A toy Mars rover needs an instrument housing under the nose of its deck. It also has to take the two screws that hold the mast's bracket on top.

Datum: x to the rover's left from its middle, y rearward from the driven axle, z up from the floor.

- Deck underside at z 54. The deck's edge is at y −57 for 23 mm either side, and widens to 31 mm at y −38.5.
- A skirt stands behind, its face at y −35.2. Pockets of the body rise to z 37.7 below.
- Two bracket posts, 4.2 mm in diameter, come through the deck at x ±6.9, y −39.5 and end at z 53. They take 2.2 × 9.5 mm screws with heads 4.2 mm wide and 1.8 mm high, driven from below.
- A sensor's snap peg comes 1.3 mm through the deck at x −17, y −49.5, and needs about 4.3 × 3.4 mm of free room.
- Two round pockets, 9.2 mm wide, open in the deck's underside: the sensor's at x −17, y −49.5, and an aerial's at x 16.5, y −49.3.
- It should look like equipment from the front.
- 100,000 a year.

The deck closes the top but for two slits, so the housing can be an open shell. The slits are where the deck's pockets reach past the housing, by up to 0.7 mm before the drum and 0.6 mm beside the left wall. They face down and don't show from the front. I mould it in ABS with 1.2 mm walls, parted at the rim. The main box is 6.5 mm deep and its front slopes back by 2.2 mm.

A 13 mm drum on the right reaches down to z 41.3, clear of the body's pockets. It is hollow, so the sensor's peg has its room.

Each screw has a boss. Its head sits in a 4.6 mm well at z 50, out of sight from the front. A 4.45 mm seat in the rim takes the post's end and places the box. Between them stands 2.7 mm of plastic. The post ends 0.3 mm short of its seat's floor, so the screw draws the boss's rim against the deck, and the deck against the bracket. The screw's tip reaches z 59.5, which is 6.5 mm into the post and the bracket above it.

Two 2.8 mm knobs on round pads, a recess and a round-ended pad on the drum give the front its detail. The knobs point forward, across the mould's draw, so they cost one slide.

The model, in CadQuery:

```python
"""Front box."""

from math import radians, tan
import cadquery as cq

DRAFT = 0.7
WALL, RIB = 1.5, 1.2
PLAY = 0.25
LEAD = 0.3
SCREW_HOLE_D = 2.5
HEAD_ROOM_D = 4.6
DECK_Z, DECK_T = 56, 2
UNDER_Z = DECK_Z - DECK_T
HULL_X = 25.5
HULL_FRONT = -35
MAST_AT = (0, -38.5, 64.7)
BRACKET_POSTS, BRACKET_POST_D, BRACKET_POST_L, BOX_SEAT_Z = [(s * 6.9, -1) for s in (1, -1)], 4.2, 3, 50  # screwed from under the front box
BOX_X, BOX_Y, BOX_Z, BOX_SLOPE = (-14, 20.5), (-55.2, HULL_FRONT - 0.3), 47.5, 2.2
BOX_KNOB_X, BOX_KNOB_Z = (-3.6, 5), 51.6
BOX_SCREWS = [(x, MAST_AT[1] + y) for x, y in BRACKET_POSTS]
BOX_RECESS_X, BOX_RECESS_DEEP = 11.5, 1
DRUM_AT, DRUM_D, DRUM_Z, DRUM_FLAT, TONGUE_L, TONGUE_W = (-17, -47.5), 13, 41.3, 5.4, 9.8, 4.1


def about(middle, width):
    return middle - width / 2, middle + width / 2


def block(xs, ys, span):
    """Extrudes a rectangle from span[0] to span[1]; it narrows on the way by the draft."""
    return (
        cq.Workplane("XY", origin=(sum(xs) / 2, sum(ys) / 2, span[0]))
        .rect(xs[1] - xs[0], ys[1] - ys[0])
        .extrude(span[1] - span[0], taper=DRAFT)
    )


def boss(d, span, at=(0, 0), draft=DRAFT, lead=0):
    """A round boss, peg or hole of diameter d at span[0], with a lead-in chamfer at its end."""
    start, end = span
    r = d / 2 - abs(end - start) * tan(radians(draft))
    tip = [(r, end - lead * (1 if end > start else -1)), (r - lead, end)] if lead else [(r, end)]
    return (
        cq.Workplane("XZ")
        .polyline([(0, start), (d / 2, start), *tip, (0, end)])
        .close()
        .revolve(360, (0, 0), (0, 1))
        .translate((at[0], at[1], 0))
    )


def shell(inset):
    floor, front = BOX_Z + inset, BOX_Y[0] + inset
    slope = (
        cq.Workplane("YZ")
        .polyline([(front, UNDER_Z), (front + BOX_SLOPE, BOX_Z), (0, BOX_Z), (0, UNDER_Z)])
        .close()
        .extrude(HULL_X, both=True)
    )
    body = block((BOX_X[0] + inset, BOX_X[1] - inset), (front - 1, BOX_Y[1] - inset), (UNDER_Z, floor)).intersect(slope)
    x, y = DRUM_AT
    drum = boss(DRUM_D - 2 * inset, (UNDER_Z, DRUM_Z + inset), DRUM_AT, lead=0.6).intersect(
        block(about(x, DRUM_D + 2), (y - DRUM_FLAT + inset, y + DRUM_D), (UNDER_Z, DRUM_Z))
    )
    return body.union(drum)


def make_front_box():
    # the round-ended pad on the drum
    flat = DRUM_AT[1] - DRUM_FLAT
    tongue = (
        cq.Workplane("XZ", origin=(DRUM_AT[0], flat + 0.5, UNDER_Z))
        .slot2D(2 * TONGUE_L, TONGUE_W + 0.1, 90)
        .extrude(1.5)
        .intersect(block(about(DRUM_AT[0], TONGUE_W), (flat - 0.8, flat + 2), (UNDER_Z, DRUM_Z)))
    )
    box = shell(0).union(tongue)

    # two knobs on their pads, and the recess beside them
    lean = BOX_SLOPE / (UNDER_Z - BOX_Z)
    knob = (
        boss(4.4, (-1, 0.8))
        .union(boss(2.8, (0, 1.7), lead=LEAD))
        .rotate((0, 0, 0), (1, 0, 0), 90)
    )
    for x in BOX_KNOB_X:
        box = box.union(knob.translate((x, BOX_Y[0] + (UNDER_Z - BOX_KNOB_Z) * tan(lean), BOX_KNOB_Z)))
    recess = BOX_Y[0] + BOX_SLOPE + BOX_RECESS_DEEP
    box = box.cut(block((BOX_RECESS_X, BOX_X[1] - WALL), (BOX_Y[0] - 1, recess), (BOX_Z, UNDER_Z - RIB)))
    hollow = shell(RIB).cut(block((BOX_RECESS_X - RIB, BOX_X[1]), (BOX_Y[0], recess + RIB), (BOX_Z, UNDER_Z)))
    box = box.cut(hollow)

    for at in BOX_SCREWS:  # each screw clamps its boss and the deck against the mast bracket
        box = (
            box.union(boss(HEAD_ROOM_D + 2 * RIB, (BOX_Z + 0.5, UNDER_Z), at))
            .cut(boss(HEAD_ROOM_D, (BOX_Z, BOX_SEAT_Z), at))
            .cut(boss(SCREW_HOLE_D, (BOX_SEAT_Z, UNDER_Z), at, 0))
            .cut(boss(BRACKET_POST_D + PLAY, (UNDER_Z, DECK_Z - BRACKET_POST_L - 0.3), at, 0))
        )
    return box


result = make_front_box()
```
